A robot's lower arm has a flat pad, left as cast, 152 mm wide and 286 mm long, over which a 28 mm cable harness runs lengthwise. Design the cover that protects the harness from knocks by cartons and tools. The harness lies with its centre about 21 mm off the pad, may wander 24 mm to one side of the middle, and has to enter and leave freely at both ends.

Two casting openings in the pad, each 72 mm wide and together 260 mm long, should be hidden as well. Four M6 threads sit 124 mm apart across the pad and 220 mm apart along it. It comes off whenever the harness is changed. 300 a year.

An open-ended channel with a foot along each side gives the harness a free way through. I cut it from 1.9 mm S235 and make four right-angle folds; steel of that thickness shrugs off a knock, and folding needs no tooling of its own.

Inside, the channel is 89 mm wide and 47 mm high. The harness, with its top at 35 mm, has 12 mm above it, and 24 mm of sideways wander still leaves 6.5 mm to the wall. The same width spans the 72 mm openings, and a length of 280 mm covers both.

Each 22 mm foot has two 6.6 mm holes over the pad's threads, far enough from the fold for a screw head and a key. Four screws free the whole cover. Its outside width is 142 mm, so the feet lie fully on the pad. It is painted like the arm.

CAD program (FreeCAD, mm):

```python
"""Cable guard."""

import FreeCAD as App
import Part
from FreeCAD import Vector

CLEAR = {3: 3.4, 4: 4.5, 5: 5.5, 6: 6.6, 8: 9, 10: 11, 12: 13.5, 16: 17.5, 20: 22}
GUARD_L = 280


class Fold:
    def __init__(self, t, width, legs, angles, holes):
        self.t = t
        self.width = width
        self.legs = legs
        self.angles = angles
        self.holes = holes


def bend_radius(fold):
    return round(1.3 * fold.t, 1)


def bend(fold, length, angle):
    """The turn about the bend's axis at the end of a leg."""
    centre = fold.t + bend_radius(fold) if angle > 0 else -bend_radius(fold)
    turn = App.Placement(Vector(length, 0, centre), App.Rotation(Vector(0, 1, 0), -angle))
    return turn * App.Placement(Vector(0, 0, -centre), App.Rotation())


def leg_frames(fold):
    """Where the underside of each leg begins."""
    frames = [App.Placement()]
    for length, angle in zip(fold.legs, fold.angles):
        frames.append(frames[-1] * bend(fold, length, angle))
    return frames


def skin(fold, z):
    """The lines and arcs along the sheet at height z above its underside."""
    frames = leg_frames(fold)
    edges = []
    for k, (frame, length) in enumerate(zip(frames, fold.legs)):
        start = frame.multVec(Vector(length, 0, z))
        edges.append(Part.makeLine(frame.multVec(Vector(0, 0, z)), start))
        if k < len(fold.angles):
            middle = (frame * bend(fold, length, fold.angles[k] / 2)).multVec(Vector(0, 0, z))
            end = frames[k + 1].multVec(Vector(0, 0, z))
            edges.append(Part.Arc(start, middle, end).toShape())
    return edges


GUARD_TOP, GUARD_LIP = 84, 22
GUARD = Fold(1.9, GUARD_L, [GUARD_LIP, 40, GUARD_TOP, 40, GUARD_LIP], [90, -90, -90, 90], [(leg, x, y, CLEAR[6]) for leg, x in ((0, 8.9), (4, 13.1)) for y in (110, -110)])
fold = GUARD

frames, half = leg_frames(fold), fold.width / 2
first, last = [
    Part.makeLine(frame.multVec(Vector(x, 0, 0)), frame.multVec(Vector(x, 0, fold.t)))
    for frame, x in ((frames[0], 0), (frames[-1], fold.legs[-1]))
]
edges = skin(fold, 0) + [last] + skin(fold, fold.t)[::-1] + [first]
profile = Part.Face(Part.Wire(edges))
profile.translate(Vector(0, -half, 0))
part = profile.extrude(Vector(0, fold.width, 0))

for leg, x, y, d in fold.holes:
    hole = Part.makeCylinder(d / 2, fold.t + 2, Vector(x, y, -1))
    part = part.cut(hole.transformed(frames[leg].toMatrix()))

result = part
Part.show(result)
```
